A 6.35 mm stainless shaft runs at 470 rpm through the 10.2 mm core of an aluminium beam, to link two wheels of a rail trolley. It needs support along the way. Hollow spindles with a 7 mm bore screw into the core from both ends and leave 1,282 mm free between their tips. Two supports go in, one from each end, and each is locked by an M4 set screw through the beam's wall, 300 mm from the beam's middle. The shaft is pushed in blind from one end, after everything else is in place. Grease is allowed, but nobody will get at it between overhauls. We need six supports a year.

Left free over 1,282 mm, a 6.35 mm steel rod has its first whirling speed near 450 rpm, just under the running speed. Two short bushes at the set screws would cure that, but the shaft, pushed in blind, would drop to the core's floor between them and could catch on their edges. A full-length tube guides it all the way and slides in from the beam's end.

I use cotton-phenolic bearing tube, 10 mm outside and 6.6 inside. On the diameter, that leaves 0.2 mm of play in the core and 0.25 mm on the shaft for grease. Each piece is sawn to 640.5 mm, so that two fill the space with 1 mm to spare.

Both ends are countersunk to 8.2 mm at 90°. The shaft's tip meets a funnel there, not an edge, when it crosses from spindle to liner and from one liner to the next. The set screw bears on the plain outside, so no hole is needed.

CAD program (OpenSCAD, mm):

```openscad
// Shaft liner.

$fn = 96;

BACK_TO_BACK = 1360;
WHEEL_GAP = 15;  // from the beam's end to the wheel's back
STUD_L = 24;
// two greased plain bearings carry the shaft from spindle to spindle, so that it can't whirl
LINER_D = 10;
LINER_BORE = 6.6;
LINER_PLAY = 0.5;
LINER_MOUTH = 8.2;
LINER_L = BACK_TO_BACK / 2 - WHEEL_GAP - STUD_L - LINER_PLAY;

module liner() {
    mouth_depth = (LINER_MOUTH - LINER_BORE) / 2;  // 90 degree countersink

    rotate_extrude()
        polygon([
            [LINER_MOUTH / 2, -LINER_L / 2],
            [LINER_D / 2, -LINER_L / 2],
            [LINER_D / 2, LINER_L / 2],
            [LINER_MOUTH / 2, LINER_L / 2],
            [LINER_BORE / 2, LINER_L / 2 - mouth_depth],
            [LINER_BORE / 2, -LINER_L / 2 + mouth_depth]
        ]);
}

liner();
```
